Design the screw cap for a glass culture tube; we need 200,000 a year. Heights are measured down from the glass rim.

- Neck thread: one start, right hand, crest 21.7 mm, root 19.6 mm, pitch 3.18 mm, from 3 to 7.8 mm down.
- Rim: a ring from 16.4 to 19.6 mm across, edges rounded 0.5 mm.
- Below the thread the glass widens to 21.9 mm at 13.4 mm down and 25 mm at 18.5 mm. The cap mustn't touch it.
- The cap holds a soft sealing disc, 20 mm across and 2 mm thick, without glue. The rim sinks 0.4 mm into it, and nothing else stops the cap.
- Hand torque is 1.1 N m, at worst 1.6 N m, which pulls with about 400 N. Gloves may be wet.
- At most 29 mm wide, because tubes stand at 30 mm pitch.
- Steam at 121 °C, with the cap slackened half a turn so that the tube vents; ethanol, bleach.

Steam, chemicals and the quantity lead to injection-moulded polypropylene, with a core that unscrews from the thread.

The core must pass the thread's crests, so the disc's pocket is 19.7 mm across with no bead, and grips the disc by 0.3 mm. It is 1.5 mm deep: the closed rim rests 1.6 mm from the ceiling and so stays outside. A 30° funnel joins the pocket to the bore that carries the thread. That bore must be moulded at 22.1 mm, 0.2 mm clear of the neck's crests all round, which also lets steam past a slack cap; the model draws it at 21.9 mm, midway between neck and cap.

The skirt ends 11.7 mm below the rim, 1.6 mm clear of the widening glass. With the 22.1 mm bore its wall is about 1.5 mm, and 400 N over 109 mm² is 3.7 MPa before bending.

Sixty ribs, 0.5 mm high, give wet gloves a hold; the cap is 26.4 mm over them. Thirty notches under the lip let the mould hold the cap while the core turns. A 26.2 mm band leaves up to 0.6 mm of plastic outside them.

The model, in CadQuery:

```python
"""Cap."""

from math import cos, radians, sin, tan
import cadquery as cq

TUBE_L = 100.5  # to the rim
THREAD_D = 21.9  # midway between the neck's crests, 21.7, and the moulded cap's bore, 22.1
PITCH = 3.18
TURNS = 1.5
THREAD_DROP = 3  # from the rim to the first crest
LINER_T = 2  # the sealing disc, before the rim sinks in
SQUEEZE = 0.4  # the rim sinks in so far with the cap tight
CAP_D = 26.4  # over the ribs, at the mouth
CAP_H = 15.6
DRAFT = 1
BAND_D = 26.2
BAND_H = 2
LIP_R = 0.4
BEVEL_H = 1.8
BEVEL_ANGLE = 27
BEVEL_R = 1.2
RIBS = 60
RIB_H = 0.5
RIB_TOP_H = 0.3
RIB_ANGLE = 25  # of each flank
RIB_CREST_R = 0.25
FLAT_D = 19  # where the ribs end on top
ROOF = 2
POCKET_D = 19.7  # grips the liner; within the thread's crests, so that the mould's core unscrews
POCKET_H = 1.5
POCKET_R = 0.3
FUNNEL_ANGLE = 30  # leads the liner from the thread into the pocket
FUNNEL_R = 2
SKIRT_BORE = 22.3
LEAD_IN = 0.6
NOTCHES = 30
NOTCH_D = 25  # over their outer ends
NOTCH_L = 2
NOTCH_H = 0.5
NOTCH_DRAFT = 5  # of the steep flank


def slope(angle):
    return tan(radians(angle))


THREAD_TOP = TUBE_L - THREAD_DROP
THREAD_FOOT = THREAD_TOP - TURNS * PITCH
ROOF_Z = CAP_H - RIB_TOP_H  # heights in the cap count from its mouth
CEILING_Z = ROOF_Z - ROOF
POCKET_Z = CEILING_Z - POCKET_H
FUNNEL_Z = POCKET_Z - (THREAD_D - POCKET_D) / 2 / slope(FUNNEL_ANGLE)
LINER_Z = CEILING_Z - LINER_T
CAP_Z = TUBE_L - SQUEEZE - LINER_Z  # the tight cap's mouth, on the tube


def cap_outline(inset, foot_z, top_z, end_r):
    """Skirt, bevel and top of the cap as points (r, z), inset from the ribs' crests."""
    knee_z = CAP_H - BEVEL_H
    foot_r, knee_r = (CAP_D / 2 - inset - z * slope(DRAFT) for z in (foot_z, knee_z))
    top_r = knee_r - (top_z - knee_z) * slope(BEVEL_ANGLE)
    return [(foot_r, foot_z), (knee_r, knee_z), (top_r, top_z), (end_r, top_z)]


def grip_rib():
    """One rib: up the skirt, over the bevel and in across the top."""
    depth = RIB_H + RIB_TOP_H / 2  # its root lies in the wall
    apex = RIB_CREST_R * (1 / sin(radians(RIB_ANGLE)) - 1)
    half = (depth + apex) * slope(RIB_ANGLE)
    # where the flanks run into the round crest
    crest_y = RIB_CREST_R * cos(radians(RIB_ANGLE))
    crest_z = CAP_H - RIB_CREST_R * (1 - sin(radians(RIB_ANGLE)))
    outline = cap_outline(0, LIP_R, CAP_H, FLAT_D / 2)[::-1]
    crest = cq.Wire.makePolygon([cq.Vector(r, 0, z) for r, z in outline]).fillet(BEVEL_R)
    return (
        cq.Workplane("YZ", origin=(FLAT_D / 2, 0, 0))
        .moveTo(-half, CAP_H - depth)
        .lineTo(half, CAP_H - depth)
        .lineTo(crest_y, crest_z)
        .threePointArc((0, CAP_H), (-crest_y, crest_z))
        .close()
        .sweep(crest, transition="transformed")
    )


def lip_notch():
    """The room of one notch: a ramp and a steep flank, open to the bore."""
    return (
        cq.Workplane("YZ", origin=(NOTCH_D / 2, 0, 0))
        .polyline([(-NOTCH_L / 2, 0), (NOTCH_L / 2, 0), (NOTCH_L / 2 - NOTCH_H * slope(NOTCH_DRAFT), NOTCH_H)])
        .close()
        .extrude((THREAD_D - NOTCH_D) / 2)
    )


def ring(part, count):
    """Copies of a part, evenly spaced around the cap's axis."""
    shape = part.val()
    return cq.Workplane("XY").polarArray(0, 0, 360, count).eachpoint(lambda loc: shape.moved(loc))


# shell
shell = (
    cq.Workplane("XZ")
    .polyline(cap_outline(RIB_H, 0, ROOF_Z, 0) + [(0, 0)])
    .close()
    .revolve(360, (0, 0, 0), (0, 1, 0))
    .edges("%CIRCLE and (not <Z)")
    .fillet(BEVEL_R - RIB_TOP_H)
)

# band at the mouth
band = (
    cq.Workplane("XZ")
    .polyline([(0, 0), (BAND_D / 2, 0), (BAND_D / 2 - BAND_H * slope(DRAFT), BAND_H), (0, BAND_H)])
    .close()
    .revolve(360, (0, 0, 0), (0, 1, 0))
    .faces("<Z")
    .edges()
    .fillet(LIP_R)
)

# lead-in, plain mouth, GPI 22-410 thread, funnel and liner pocket
bore = (
    cq.Workplane("XZ")
    .polyline(
        [
            (0, 0),
            (SKIRT_BORE / 2 + LEAD_IN, 0),
            (SKIRT_BORE / 2, LEAD_IN),
            (THREAD_D / 2, THREAD_FOOT - CAP_Z),
            (THREAD_D / 2, FUNNEL_Z),
            (POCKET_D / 2, POCKET_Z),
            (POCKET_D / 2, CEILING_Z),
            (0, CEILING_Z),
        ]
    )
    .close()
    .revolve(360, (0, 0, 0), (0, 1, 0))
    .edges("%CIRCLE")
    .filter(lambda e: abs(e.Center().z - FUNNEL_Z) < 0.01)
    .fillet(FUNNEL_R)
    .edges("%CIRCLE")
    .filter(lambda e: e.Center().z > POCKET_Z - 0.01)
    .fillet(POCKET_R)
)

cap = (
    shell.union(band)
    # grip
    .union(ring(grip_rib(), RIBS))
    .cut(bore)
    # ratchet under the lip
    .cut(ring(lip_notch(), NOTCHES))
)

result = cap
```
